The table of a press welder has a steel front apron 2240 mm long, which is otherwise held only at its ends. This part ties the apron's middle to the table frame.

- Datum: the middle of the apron's lower edge, on its inner face. The apron is 163 mm high and 6 mm thick.
- The apron has ten countersunk holes for M6 x 14 screws: at heights of 22 and 141 mm, 29 and 118 mm either side of the middle; at 81 mm, 73 mm either side.
- The frame's steel channel is 80 mm high from the datum. Its flat back lies 10 mm behind the apron.
- Above the channel, trays slide past 14 mm behind the apron.
- Load: the apron's 17 kg, and hands on two button boxes 358 mm from the middle.
- The frame is welded, then powder coated, for indoor use.
- 200 a year, one per machine.

The apron needs a solid seat that reaches higher than the channel. One flat plate does it: 280 x 155 mm, laser cut from 10 mm S235 and welded to the channel's back.

The thickness equals the gap, so nothing is bent or packed, and 4 mm stay free to the trays. It also gives the 8 mm of screw that come through the apron eight full turns of thread.

At 155 mm high, the plate stands 75 mm above the channel and carries the upper row of screws. Without that row, the apron's upper half could bend freely between its ends. The plate's top stays 8 mm below the apron's edge.

Strength doesn't decide anything here, even if the ends carry nothing. The apron's weight is 17 x 9.81 / 10 = 17 N a screw. Someone who leans on one button box with 500 N adds 500 / 10 = 50 N, and a turning moment of 500 x 358 = 179 000 Nmm. The squares of the ten screws' distances from their common middle add up to 98 000 mm2, and the farthest screw is 132 mm out, so it takes 179 000 x 132 / 98 000 = 241 N more. That makes 308 N at most, and an M6 screw bears several kilonewtons. The laser leaves out the ten M6 holes: they are drilled and tapped after welding, through a jig with the apron's pattern, so that heat can't pull them out of line with the apron's holes. The drill goes on through the channel's back, which would otherwise close the four lower holes, cover the lowest 2 mm of the two middle ones and stop the tap short in all six. The threads are plugged while the frame is powder coated.

The model, in CadQuery:

```python
"""Front bracket. The origin is the datum; Y points up and Z to the front, so the apron's inner face is z = 0."""

import cadquery as cq


def grid(us, vs):
    return [(u, v) for u in us for v in vs]


def both(u):
    return (-u, u)


PEDESTAL_Z = 845
APRON_MIDDLE = grid((-118, -29, 29, 118), (867, 986)) + grid(both(73), (926,))
SPLICE = (280, 155, 10)

screws = [(u, v - PEDESTAL_Z) for u, v in APRON_MIDDLE]

result = (
    cq.Workplane("XY")
    .box(*SPLICE, centered=(True, False, False))
    .translate((0, 0, -SPLICE[2]))
    .edges("|Z")
    .fillet(4)
    .faces(">Z")
    .workplane(origin=(0, 0, 0))
    .pushPoints(screws)
    .hole(6)
)
```
